Frame inside a toy quadcopter's foam body. Datum: midway between the wing rotors, at motor-axis height; mm.

- Wing rotors: 83 to each side, lift 0.6 N each. Motors 8.5 x 20 lie crosswise, front face 14.4 inboard of the rotor. Shaft ends stop 0.7 up.
- Pod covers meet it at height 0: 28 round, arm 12.6 wide. Screws 1.4: four on radius 16.3, at 50, 150, 210 and 310 degrees from outboard; one 57.8 inboard.
- Tail arm: screws 62 and 81 aft, seat 14.9 up; lifts up to 1.2 N at 146 aft, where its lower rotor, 105 across, turns below it.
- Board 42 x 36: centre 14.7 aft, height 0, screws at (-17.5, -14.5) and (17.5, 14.5); switch lever below at (-15, -4.5), travel 2.
- Cell 42 x 30 x 9: centre 67.6 aft, from below, 2 to swell. Its connector, 16 x 6.6 x 4.4, lies crosswise ahead of it, 41.8 aft. Door: M2 screw 34.3 aft, tongue 8.2 wide behind.
- 49 ahead: back strip's screw, 11 up; nose leg's 1.2 wire from below.
- Lamp, 3 across: 63.5 ahead.
- 100,000 yearly.

Everything hangs on this piece, so I make it one nylon moulding and save joints and screws.

Each wing arm is a trough 12.6 mm wide and 5.4 mm deep with 0.6 mm walls, closed by the pod's cover except for the last 5 mm before the tub. Lift bends it at the tub with 0.6 x 65 = 39 N mm. Two ribs carry the arms' flanks on through the tub, so they form one beam from rotor to rotor.

The tail arm's two bosses stand high above the rim, and three thin plates brace them. The battery bay is 11 mm high inside: 9 for the cell and 2 for swelling. Its roof has windows for the leads.

One boss serves twice: the back strip's screw enters from above and the nose leg from below. Lips beside the keel spread the leg's load over the foam.

The mould parts at the rim, and the walls are drafted from there. Walls this thin, over 190 mm of span, will be hard to fill; the first shots must show it.

CAD program (CadQuery, mm):

```python
"""Chassis. Keel, tub and battery bay, with both wing arms; as it stands in the craft.
x runs aft from the craft's nose, y to the right and z up from the ground: the brief's datum is at (223, 0, 61)."""

import math
import cadquery as cq

WING_X, WING_Y, WING_Z = 223, 83, 61
REAR_Z = 81
STACK = 9.6  # the lower rear drive lies so far under the upper one
SHELL, CAP_SHELL, WALL, DRAFT, ROOT_R = 0.6, 0.7, 0.8, 0.6, 0.4  # the nylon shells, the pods' caps, and all other walls
POD_R, POD_H, CUP_H, ARM_W, ARM_L = 14, 5.4, 4.6, 12.6, 60
LUG_R = 16.3
LUG_D = 3.4
LUG_H = 4.4
LUG_ANGLES = (50, 150, 210, 310)
OUTLETS = [(-31, -19.5, 8), (-50, -37.4, 4.5)]  # from, to and width of the windows under a motor and behind it
TAIL_SCREW_X = -57.8
PILOT = 1.1
BOSS_D = 3
MOTOR_D = 8.5
MOTOR_L = 20
MOTOR_X = -14.4
MOTOR_GRIP = 0.04
PINION_TIP_R = 3.1
GEAR_HUB_Z = 1.6
PRESS = 0.05
GLUE_GAP = 0.1
SHAFT_HEAD_H = 0.75
PIP_GAP = 0.15
PIP_D = 2.2
PIP_Z = GEAR_HUB_Z - SHAFT_HEAD_H - PIP_GAP
MARK_D, MARK_H, MARK_PITCH = 1.4, 0.25, 2.4
RIM_Z, KEEL_Z, BAY_Z = WING_Z, WING_Z - POD_H, 49.4
FLOOR_Z, ROOF_Z = KEEL_Z + SHELL, RIM_Z - SHELL
KEEL_X, KEEL_W, TUB_W, TUB_CORNER_R, BAY_X, BAY_END, BAY_W = 155.5, 8, 36, 1.5, 260, 313, 32.6  # the bay ends ahead of the lower rotor's disc
TUB = [(KEEL_X, KEEL_W / 2), (209.5, KEEL_W / 2), (214.5, TUB_W / 2), (232, TUB_W / 2), (250, BAY_W / 2), (BAY_X + 0.7, BAY_W / 2)]  # its walls run on into the bay's
TUB_LIPS = [(229, TUB_W / 2 - 0.3), (240, 18.8), (264, 18.8), (290, BAY_W / 2 - 0.3)]  # they carry the tail's load past the window in the bay's roof
KEEL_LIPS = [(KEEL_X - 1.5, 9), (KEEL_X + 1.5, 12), (186, 12), (200, 7), (213, 7)]  # they spread the nose leg's load over the foam
TUB_VENTS, FEED_AT = (232, 236, 240, 244, 248), (BAY_X - 0.8, -9)  # and the boss through which the moulding is fed
NOTCH_W, SILL_H, TONGUE_OUT = 9, 0.9, 1.2  # the notch in the bay's rear wall; the door's tongue lies on its sill
DOOR_SCREW_X = BAY_X - 2.7
INSERT_D = 3
ARM_SCREW_X = (285, 304)
REAR_MID_Z = REAR_Z - STACK / 2
CELL_X = 290.6
CELL_L = 42
SPINE_POSTS = [(174, 72), (297, REAR_Z)]
LAMP_X = 159.5
LAMP_Z = 62
BOARD_X = 237.7
BOARD_Z = RIM_Z
BOARD_HOLES = [(-17.5, -14.5), (17.5, 14.5)]
SWITCH_X = -15
SWITCH_Y = -4.5
WIRE_D = 1.2
JOG = 7
WIRE_SEAT = 6
SLOT_DEPTH = 3.6
CHEEKS_W = 3


def group(parts):
    """Several parts on one workplane, to be joined or cut together."""
    return cq.Workplane().newObject([part.val() for part in parts])


def whole(half):
    """A plan from its right half."""
    return [(x, -y) for x, y in half] + half[::-1]


def turned(profile):
    """A solid of revolution about z, from (radius, z)."""
    return cq.Workplane("XZ").polyline(profile).close().revolve(360, (0, 0, 0), (0, 1, 0))


def post(d, start, end, x=0, y=0, draft=DRAFT):
    """A round boss or core pin that is d across at its end and drafted from there to its start."""
    profile = [(0, start), (d / 2 + lean(abs(end - start), draft), start), (d / 2, end), (0, end)]
    return turned(profile).translate((x, y, 0))


def block(x0, x1, width, start, end, y=0, draft=DRAFT):
    """A rib or pocket that has its size at its start and is drafted toward its end."""
    k = 2 * lean(abs(end - start), draft)
    return (
        cq.Workplane("XY", origin=((x0 + x1) / 2, y, start))
        .rect(x1 - x0, width)
        .workplane(offset=end - start)
        .rect(x1 - x0 - k, width - k)
        .loft(ruled=True)
    )


def inset(plan, by):
    """An anticlockwise plan with each side moved inward."""
    out = []
    for before, here, after in zip(plan[-1:] + plan[:-1], plan, plan[1:] + plan[:1]):
        a = (cq.Vector(*here) - cq.Vector(*before)).normalized()
        b = (cq.Vector(*after) - cq.Vector(*here)).normalized()
        k = by / (1 + a.dot(b))
        out.append((here[0] - (a.y + b.y) * k, here[1] + (a.x + b.x) * k))
    return out


def tiered(plan, levels):
    """A solid on a plan, through levels of (z, inset)."""
    wires = [cq.Wire.makePolygon([cq.Vector(x, y, z) for x, y in inset(plan, by)], close=True) for z, by in levels]
    return cq.Workplane(obj=cq.Solid.makeLoft(wires, True))


def lean(height, draft=DRAFT):
    return height * math.tan(math.radians(draft))


def strut_slot(ahead, behind):
    """The hole for a strut's end, and under its mouth the slot that takes the wire's jog and keeps the strut from turning."""
    return [post(WIRE_D + GLUE_GAP, 0, WIRE_SEAT, draft=0), block(-ahead, behind, WIRE_D + 2 * GLUE_GAP + 0.05, -SLOT_DEPTH, 0, draft=1)]


def marks(count, x, y, start, end, d=MARK_D, pitch=MARK_PITCH):
    """A row of pips or dimples along x."""
    return [post(d, start, end, x + (k - (count - 1) / 2) * pitch, y, draft=10) for k in range(count)]


def screw_spots():
    """A cap's screws: four in the lugs, and one at the arm's root."""
    return [(LUG_R * math.cos(math.radians(a)), LUG_R * math.sin(math.radians(a))) for a in LUG_ANGLES] + [(TAIL_SCREW_X, 0)]


def lugs(d, height):
    """The four screw lugs round a pod, from z = 0 down."""
    lug = cq.Workplane("XY", origin=(LUG_R - 2, 0, 0)).slot2D(4 + d, d).extrude(height, taper=DRAFT).mirror("XY", (0, 0, 0))
    return [lug.rotate((0, 0, 0), (0, 0, 1), angle) for angle in LUG_ANGLES]


def motor_ribs(floor):
    """Two stops and two cradles for a motor, from the floor of its channel to the joint face."""
    rear, thick = MOTOR_X - MOTOR_L - 0.1, CAP_SHELL + 0.1
    return [block(x - thick, x, ARM_W - SHELL, floor, 0) for x in (MOTOR_X + thick + 0.1, MOTOR_X - 3.4, rear + 2.4, rear)]


def motor_room():
    """What the motor, its pinion and its leads need; the cradles pinch the can."""
    r, stop, front, rear = (MOTOR_D - MOTOR_GRIP) / 2, PINION_TIP_R + 0.2, MOTOR_X + 0.1, MOTOR_X - MOTOR_L - 0.1
    profile = [(0, rear - 2), (stop, rear - 2), (stop, rear), (r, rear), (r, front), (stop, front), (stop, front + 3), (0, front + 3)]
    return turned(profile).rotate((0, 0, 0), (0, 1, 0), 90)


def sight_slot(start, end):
    """The slot in the pod's outer end, through which the gear and the pip are greased."""
    return block(POD_R - 2, POD_R + 1, 2, start, end)


def arm_section(half, depth, knee):
    """A trough's outline across the arm."""
    return [(half, 0), (half - lean(knee), -knee), (half - depth + knee - 0.3, -depth), (depth - knee + 0.3 - half, -depth), (lean(knee) - half, -knee), (-half, 0)]


def trough(inward, start, end):
    """A wing's arm, or what lies so far inside its skin."""
    section = arm_section(ARM_W / 2 - inward, POD_H - inward, 2.8 - 0.45 * inward)
    return cq.Workplane("YZ", origin=(start, 0, 0)).polyline(section).close().extrude(end - start)


def wing_arm():
    """The lower half of a wing's pod and arm, as far as the tub."""
    inner, floor, root = POD_R - SHELL, SHELL - POD_H, TUB_W / 2 - WING_Y
    ears, ribs = lugs(LUG_D, LUG_H), [rib.intersect(trough(SHELL / 2, -ARM_L, 0)) for rib in motor_ribs(floor - 0.3)]
    arm = turned([(0, 0), (POD_R, 0), (POD_R - lean(CUP_H), 0.5 - CUP_H), (POD_R - 0.5, -CUP_H), (0, -CUP_H)])
    arm = arm.union(group([trough(0, root - SHELL / 2, MOTOR_X + 1.5), *ears]))
    arm = arm.cut(turned([(0, 0), (inner, 0), (inner - lean(CUP_H), SHELL + 0.2 - CUP_H), (inner - 0.25, SHELL - CUP_H), (0, SHELL - CUP_H)]))
    arm = arm.cut(trough(SHELL, root - 1, MOTOR_X + 0.5))
    arm = arm.union(group([*ribs, post(BOSS_D, floor, 0, TAIL_SCREW_X), post(PIP_D, SHELL - CUP_H, PIP_Z), block(-WALL / 2, WALL / 2, 2 * inner + 0.3, SHELL - CUP_H, -0.5)]))
    arm = arm.cut(group([motor_room(), sight_slot(0, -3)]))
    arm = arm.cut(group([block(x0, x1, width, -POD_H, -POD_H / 2, draft=0) for x0, x1, width in OUTLETS]))  # the rotor's wash enters by the cap's slots and leaves here
    drains = cq.Workplane("XY", origin=(0, 0, -CUP_H)).polarArray(7, 45, 360, 4).circle(5.5 / 2).extrude(SHELL + 0.1)
    arm = arm.cut(drains)
    return arm.cut(group([post(PILOT, 0, -LUG_H if x > TAIL_SCREW_X else floor, x, y) for x, y in screw_spots()]))


def at_pod(part, side):
    """A part moved to where a wing's drive stands: its rotor axis is z, its arm -x."""
    turn, y = {"left": (-90, -WING_Y), "right": (90, WING_Y)}[side]
    return part.rotate((0, 0, 0), (0, 0, 1), turn).translate((WING_X, y, WING_Z))


def tray(half, by, floor_z, edge_r=0.0):
    """A drafted solid that hangs from the chassis' rim, on a plan that is moved inward."""
    plan = cq.Wire.makePolygon([cq.Vector(x, y, RIM_Z) for x, y in whole(half)], close=True)
    rim = plan.fillet2D(TUB_CORNER_R, plan.Vertices())
    if by:
        rim = rim.offset2D(-by)[0]
    floor = rim.offset2D(-lean(RIM_Z - floor_z), "intersection")[0].moved(cq.Location(cq.Vector(0, 0, floor_z - RIM_Z)))
    solid = cq.Workplane(obj=cq.Solid.makeLoft([rim, floor], True))
    if edge_r:
        solid = solid.edges("<Z").fillet(edge_r)
    return solid


def gusset(plane, corners):
    """An upright plate that stands on the chassis' rim, from its corners as (along, z)."""
    top = max(z for _, z in corners)
    faces = [cq.Wire.makePolygon([plane.toWorldCoords((u, z, side * (SHELL / 2 + lean(top - z)))) for u, z in corners], close=True) for side in (-1, 1)]
    return cq.Workplane(obj=cq.Solid.makeLoft(faces, True))


arm, mouth, (post_x, post_top), seat_z = wing_arm(), KEEL_Z + SLOT_DEPTH, SPINE_POSTS[0], REAR_MID_Z - SHELL / 2
wall, (front, back), flange_z = SHELL + lean(RIM_Z - BAY_Z), ARM_SCREW_X, REAR_Z - STACK
half, stop_x = BAY_W / 2 - wall, CELL_X - CELL_L / 2 - 0.5
tub_room, lips = tray(TUB, SHELL, FLOOR_Z, ROOT_R), [tiered(whole(plan), [(RIM_Z - WALL, 0.05), (RIM_Z, 0)]) for plan in (KEEL_LIPS, TUB_LIPS)]

chassis = tray(TUB, 0, KEEL_Z, SHELL).union(group([
    tray([(BAY_X, BAY_W / 2), (BAY_END, BAY_W / 2)], 0, BAY_Z),
    block(BAY_X - 2 * TUB_CORNER_R, BAY_X + 2 * TUB_CORNER_R, BAY_W + SHELL, RIM_Z, KEEL_Z + SHELL / 2),
    *lips,
]))
chassis = chassis.union(group([post(2 * INSERT_D, KEEL_Z, BAY_Z, DOOR_SCREW_X), post(2.6, KEEL_Z, BAY_Z, *FEED_AT)]))
chassis = chassis.union(block(BAY_END - SHELL, BAY_END + TONGUE_OUT + 0.1, NOTCH_W + 2 * WALL, RIM_Z, BAY_Z))  # the sill and its cheeks
chassis = chassis.cut(tub_room)
bay_room = (
    cq.Workplane("XY", origin=((BAY_X + BAY_END) / 2, 0, BAY_Z))
    .placeSketch(cq.Sketch().rect(BAY_END - BAY_X - 2 * wall, 2 * half).vertices().fillet(TUB_CORNER_R - wall))
    .extrude(ROOF_Z - BAY_Z, taper=DRAFT)
)
chassis = chassis.cut(bay_room)
# for the battery's lead, and to cool the cell
windows = [
    cq.Workplane("XY", origin=((x0 + x1) / 2, y, ROOF_Z - 0.1)).rect(x1 - x0, width).extrude(1).edges("|Z").fillet(2)
    for x0, x1, width, y in ((BAY_X + 1.5, front - 8, 28, 0), (front + 2, back - 2, 9, -7), (front + 2, back - 2, 9, 7))
]
chassis = chassis.cut(group(windows))
chassis = chassis.cut(block(BAY_END - 3, BAY_END + TONGUE_OUT + 1, NOTCH_W, RIM_Z, BAY_Z + SILL_H))
chassis = chassis.union(group([block(stop_x - WALL, stop_x, 1.8, ROOF_Z, BAY_Z + 2.5, side * (half - 0.65)) for side in (-1, 1)]))
chassis = chassis.cut(post(INSERT_D - PRESS, BAY_Z, KEEL_Z - 0.2, DOOR_SCREW_X, draft=0))

# the arms' flanks run on through the tub, and make one beam from rotor to rotor
chassis = chassis.union(group([at_pod(arm, side) for side in ("left", "right")]))
chassis = chassis.union(group([at_pod(pip, side) for count, side in enumerate(("left", "right"), 1) for pip in marks(count, 9.5, 0, -CUP_H, -CUP_H - MARK_H)]))
chassis = chassis.union(group([block(x - SHELL / 2 - 0.05, x + SHELL / 2 + 0.05, TUB_W - SHELL, FLOOR_Z, RIM_Z) for x in (WING_X - (ARM_W - SHELL) / 2, WING_X + (ARM_W - SHELL) / 2)]))

# bosses for the board, the switch's slot, and vents for the transistors and the barometer
chassis = chassis.union(group([post(BOSS_D, FLOOR_Z, BOARD_Z, BOARD_X + x, y) for x, y in BOARD_HOLES]))
chassis = chassis.cut(group([post(PILOT, BOARD_Z, KEEL_Z, BOARD_X + x, y) for x, y in BOARD_HOLES]))
chassis = chassis.cut(block(BOARD_X + SWITCH_X - 2.5, BOARD_X + SWITCH_X + 2.5, 2.5, KEEL_Z, FLOOR_Z, SWITCH_Y))
chassis = chassis.cut(group([block(x, x + 2.2, 22, KEEL_Z, FLOOR_Z, draft=0) for x in TUB_VENTS]))

# the spine's front boss, with the nose strut's socket under it
chassis = chassis.union(group([post(BOSS_D, FLOOR_Z, post_top, post_x), post(BOSS_D + 1.6, FLOOR_Z, mouth + WIRE_SEAT + WALL, post_x)]))
chassis = chassis.union(block(post_x + 0.8, post_x + 0.8 + WALL, KEEL_W - SHELL, FLOOR_Z, RIM_Z))
chassis = chassis.cut(post(PILOT, post_top, post_top - 5, post_x))
chassis = chassis.union(block(post_x - JOG - 1.8, post_x, CHEEKS_W - 0.2, FLOOR_Z, mouth + WALL))
chassis = chassis.cut(group(strut_slot(JOG + 1, WIRE_D / 2 + 0.2)).translate((post_x, 0, mouth)))

# a slit sleeve seats the lamp's flange
chassis = chassis.union(post(5.1, FLOOR_Z, LAMP_Z + 1, LAMP_X))
lamp_seat = turned([(0, FLOOR_Z), (1.6, FLOOR_Z), (1.7, LAMP_Z), (1.95, LAMP_Z), (1.95, LAMP_Z + 1), (0, LAMP_Z + 1)])
chassis = chassis.cut(lamp_seat.translate((LAMP_X, 0, 0)))
chassis = chassis.cut(block(LAMP_X, LAMP_X + 4, 2.4, LAMP_Z + 1, FLOOR_Z))

# two braced bosses carry the rear arm, whose flanges lie on the rear brace
chassis = chassis.union(group([post(BOSS_D, RIM_Z, seat_z, x) for x in ARM_SCREW_X]))
chassis = chassis.union(group([
    gusset(cq.Plane.named("YZ", (front, 0, 0)), [(-half, RIM_Z), (half, RIM_Z), (1, flange_z - 3), (-1, flange_z - 3)]),
    gusset(cq.Plane.named("YZ", (back, 0, 0)), [(-half, RIM_Z), (half, RIM_Z), (ARM_W / 2, flange_z), (-ARM_W / 2, flange_z)]),
    gusset(cq.Plane.named("XZ"), [(front, RIM_Z), (back, RIM_Z), (back, flange_z - 1), (front, RIM_Z + 2)]),
]))
chassis = chassis.cut(group([post(PILOT, seat_z, seat_z - 5.4, x) for x in ARM_SCREW_X]))

result = chassis
```
